A small drone is switched on by a key in its roof, but the switch sits on a circuit board well below. This part carries the thumb's push down to it.

Datum: top of the switch's plunger at rest, on its axis, z up, in mm.

- Plunger: 3.5 diameter, travels 0.25 down.
- Roof: a 7.4 hole on the same axis; outer surface at z 16.2. Round the hole, inside, a flat ring of 9.3 outside diameter faces down at z 13.8.
- The part must not fall out through the hole, and the roof must never hold the switch pressed.
- It should be easy to find by touch.
- Thumb force up to 10 N.
- Dry use; 100,000 a year.

The part is a 7.0 mm cap on a long stem, moulded in ABS in one piece. The cap has 0.2 mm of play all round in the roof's hole and stands 0.5 mm proud, so a thumb finds it.

A 9.2 mm flange inside the roof keeps it captive. Its top lies at z 13.3, which leaves 0.5 mm below the ring. That gap absorbs moulding and assembly scatter, so the roof does not press the switch.

The stem is 15.7 mm long and 2.1 mm thick at its tip, growing to 2.5 mm. As a column with a free end it buckles at π² × 2,200 × 0.95 / (4 × 15.7²) = 21 N, twice the thumb's 10 N.

The cap is hollow round the stem, with walls of about 0.9 mm, which avoids a solid lump. The stem's root, 2.5 mm thick under a 1.0 mm top, will still draw a sink mark in the middle of the cap's face; it does not affect the push. The mould parts through the flange and needs no slides.

The model, in OpenSCAD:

```openscad
// Power button. Heights count from the drone's own zero: the brief's datum, the top of the plunger at rest, is at z 36.8 here.

$fn = 96;

WALL = 0.9;
BUTTON_D = 7.0;
BUTTON_STOP_Z = 50.6;
BUTTON_PLAY = 0.5;
BOARD_T = 0.8;
FLIGHT_Z = 31.0;

stem_end = FLIGHT_Z + BOARD_T + 5;
r = BUTTON_D / 2;
flange = BUTTON_STOP_Z - BUTTON_PLAY;  // the play keeps the roof from holding the switch down
top = 53.5;
top_r = r - 0.05;
round_r = 0.5;

// The rounded top edge, as points (radius, z) from the tapered side to the flat top.
function top_edge(steps = $fn / 4) =
    let (
        taper = atan((r - top_r) / (top - flange)),
        x = top_r - round_r * tan(45 - taper / 2),
        z = top - round_r
    )
    [for (i = [0 : steps])
        let (a = taper + (90 - taper) * i / steps)
        [x + round_r * cos(a), z + round_r * sin(a)]];

module button() {
    rotate_extrude()
        polygon(concat(
            [
                [0, stem_end],
                [1.05, stem_end],
                [1.25, 52.5],
                [r - WALL - 0.05, 52.5],
                [r - WALL, flange - WALL],
                [r + 1.1, flange - WALL],
                [r + 1.1, flange],
                [r, flange]
            ],
            top_edge(),
            [[0, top]]
        ));
}

button();
```
